Each end of a toy's battery cradle needs a piece that takes current from the cell's contact to a lead outside, without solder. Datum: the end wall's inner face, the cell's middle plane and the cradle's floor.

- Inside, two ribs stand 0.5 mm off the wall, at 2.2 mm to one side of the middle and 0.6 mm to the other; the piece lies against them.
- The cell's spring presses a flat contact plate onto it with about 2 N.
- Room inside: 10.8 mm wide, 14 mm high.
- The wall is 1.5 mm thick. A slot in it, 1.1 mm wide, is centred 2.6 mm from the middle, on the second rib's side, and reaches from the floor to 6.7 mm.
- Outside, a child hooks on a stripped lead of 1.2 mm and slides a 3 mm long rubber sleeve over the joint.
- 2.2 A at most. Dry rooms.
- Two per toy: 60,000 a year.

The piece is a flat plate for the contact and a tag for the lead, so one strip of 0.4 mm brass, blanked and bent once, does both. Brass conducts and bends well; nickel plating keeps the pressed contact from tarnishing.

The plate is 5.2 × 10 mm and spans both ribs. The tag leaves at its mid-height, turned through 90° so that it stands on edge in the narrow slot. It is 3 mm wide and its top edge comes to 6.5 mm, just under the slot's end.

The tag stands 3.2 mm out of the wall, which gives the 3 mm sleeve its full length. A 1.2 mm eye lies 1.7 mm outside the wall, so the sleeve covers the hooked strands. Beside the eye 1.8 × 0.4 = 0.72 mm² of brass is left, about 3 A/mm² at 2.2 A. The tag's corners are rounded, so that the sleeve slides on without being cut.

CAD program (build123d, mm):

```python
"""Battery terminal A.

z = 0 is the plate's face toward the cell, 0.9 mm inside the end wall's inner face, and z points out through the wall.
x = 0 is the plate's edge beside the tag, 1.6 mm from the cell's middle plane on the slot's side; y = 0 is 5 mm above the cradle's floor.
"""

import math
from build123d import *

TAG_THICK = 0.4
TAG_PLATE = (5.2, 10.0)
TAG_WIDE = 3.0
TAG_LONG = 5.6
TAG_EYE = 4.1
TAG_BEND = 0.4


def polar(r, degrees, about=(0, 0)):
    return (about[0] + r * math.cos(math.radians(degrees)), about[1] + r * math.sin(math.radians(degrees)))


def outline(*corners):
    """A sketch through corners (x, y), or (x, y, radius) where they are rounded."""
    with BuildSketch() as sketch:
        Polygon(*[c[:2] for c in corners], align=None)
        for x, y, radius in (c for c in corners if len(c) == 3):
            fillet(sketch.vertices().sort_by_distance((x, y, 0))[0], radius)
    return sketch.sketch


def stub(at, d, start, end, draft=0.0, mode=Mode.ADD, lead=0.0, plane=Plane.XY):
    """Adds a round boss, or cuts a hole: d across at start, narrowing by the draft, with a lead-in at its end."""
    long = abs(end - start)
    r = d / 2 - long * math.tan(math.radians(draft))
    tip = [(r, long - lead), (r - lead, long)] if lead else [(r, long)]
    with BuildPart() as part:
        with BuildSketch(Plane.XZ):
            Polygon((0, 0), (d / 2, 0), *tip, (0, long), align=None)
        revolve(axis=Axis.Z)
    add(Plane(plane.from_local_coords((*at, start)), z_dir=plane.z_dir * (end - start)).location * part.part, mode=mode)


def hole(at, d, start, end, draft=0.0, plane=Plane.XY):
    stub(at, d, start, end, draft, Mode.SUBTRACT, plane=plane)


def strip(thick, *moves):
    """The edge of a strip that starts along +X on y = 0: a length runs straight on, (angle, inner radius) bends it."""
    at, way, faces = (0, thick / 2), 0, ([], [])
    for move in moves:
        if isinstance(move, tuple):
            angle, r = move[0], math.copysign(move[1] + thick / 2, move[0])
            centre = polar(r, way + 90, at)
            steps = [(polar(r, way - 90 + angle * f, centre), way + angle * f) for f in (0, 0.5, 1)]
        else:
            steps = [(at, way), (polar(move, way, at), way)]
        for face, side in zip(faces, (-90, 90)):
            face.append([polar(thick / 2, w + side, p) for p, w in steps])
        at, way = steps[-1]
    with BuildSketch() as sketch:
        with BuildLine():
            for points in faces[0] + faces[1] + [[f[0][0] for f in faces], [f[-1][-1] for f in faces]]:
                ThreePointArc(*points) if len(points) == 3 else Line(*points)
        make_face()
    return sketch.sketch


TAG_ROOT = 0.4  # flat between the plate and the tag's bend

wide, high = TAG_PLATE
tip = TAG_WIDE / 2
with BuildPart() as part:
    extrude(Plane.XZ * strip(TAG_THICK, TAG_ROOT, (90, TAG_BEND), TAG_LONG - TAG_BEND - TAG_THICK), tip, both=True)
    extrude(Plane.YZ * outline((-tip, 0), (tip, 0), (tip, TAG_LONG, 1), (-tip, TAG_LONG, 1)), wide, mode=Mode.INTERSECT)
    hole((0, TAG_EYE), 1.2, 0, wide, plane=Plane.YZ)
    extrude(outline((-wide, -high / 2, 0.4), (0, -high / 2, 0.4), (0, high / 2, 0.4), (-wide, high / 2, 0.4)), TAG_THICK)

result = part.part
```
